Spaces the balls of a large, slow angular contact bearing in a robot reducer; 6,000 a year. Heights in mm from the balls' centres, positive toward the bearing's open end.
- Forty balls of 8.5 on a 136 circle.
- The balls touch the outer race 40 degrees below their middle plane, and the inner race 40 degrees above it.
- Outer race: radius 72.3 from the centres up to 2, where its ring ends with a 0.5 chamfer; 69.5 below −4. Above the ring the housing's bore has a radius of 75.
- Inner race: radius 63.7 from the centres downward, 66.5 above 4.
- Available height: −9 to 6.
- Before assembly the fitter carries cage and balls as one set, so no ball may drop out. Balls are put in by hand from the inside.
- About 7 rpm, in oil or grease, any attitude.

The two contacts lie on one diagonal of the ball, so the free space runs along the other: from inside below to outside above. The cage follows it, with a wide rim below, slanted bars between the balls, and a narrow rim above. It keeps 0.6 mm off the inner race and 0.7 mm off the outer, whose ring ends below the narrow rim.

Balls are to snap in, which calls for a springy material. Glass-filled PA6 is stiff enough for the thin bars, about 1.9 mm between pockets, and moulds the whole ring in one shot. Lips on the inner side leave 0.3 mm less than a ball's diameter, so a ball clicks in and stays. The outer lips are too close for it to pass.

The pockets are 8.8 mm across, 0.3 more than the balls. Each has a straight belt 2.8 mm high, so the mould opens along the axis: one half forms the inner side of every pocket, the other the outer side, without slides.

The part in CadQuery (millimetres):

```python
"""Ball cage. The balls' centres lie at z = 0. Each pocket has a straight belt, so that the mould draws along the axis."""

import math
import cadquery as cq

BALLS = 40
BALL_D = 8.5
BALL_CIRCLE = 136
POCKET_R, POCKET_BELT = BALL_D / 2 + 0.15, 1.4
CAGE_TOP = [(-3.7, -5.4), (-3.6, -0.5), (-1.7, -0.5), (2.4, 3.3), (2.5, 4.7), (4.05, 4.7)]
CAGE_UNDER = [(4.1, 2.4), (3.6, 2.4), (3.5, 0.4), (1.5, 0.4), (-1.7, -3.0), (-1.8, -5.4)]


def polar(radius, angle):
    return radius * math.cos(math.radians(angle)), radius * math.sin(math.radians(angle))


foot_angle = 2 * math.degrees(math.atan(POCKET_BELT / POCKET_R))
foot = polar(POCKET_R, foot_angle)
arc_middle = polar(POCKET_R, (90 + foot_angle) / 2)
pocket = (
    cq.Workplane("XZ")
    .moveTo(0, POCKET_R)
    .threePointArc(arc_middle, foot)
    .lineTo(POCKET_R, POCKET_BELT)
    .lineTo(POCKET_R, -POCKET_BELT)
    .lineTo(foot[0], -foot[1])
    .threePointArc((arc_middle[0], -arc_middle[1]), (0, -POCKET_R))
    .close()
    .revolve(360, (0, 0), (0, 1))
)
pockets = (
    cq.Workplane("XY")
    .polarArray(BALL_CIRCLE / 2, 180 / BALLS, 360, BALLS)
    .eachpoint(lambda loc: pocket.val().moved(loc), useLocalCoordinates=True)
)
cage = (
    cq.Workplane("XZ")
    .polyline([(BALL_CIRCLE / 2 + r, z) for r, z in CAGE_TOP + CAGE_UNDER])
    .close()
    .revolve(360, (0, 0), (0, 1))
    .cut(pockets)
)

result = cage
```
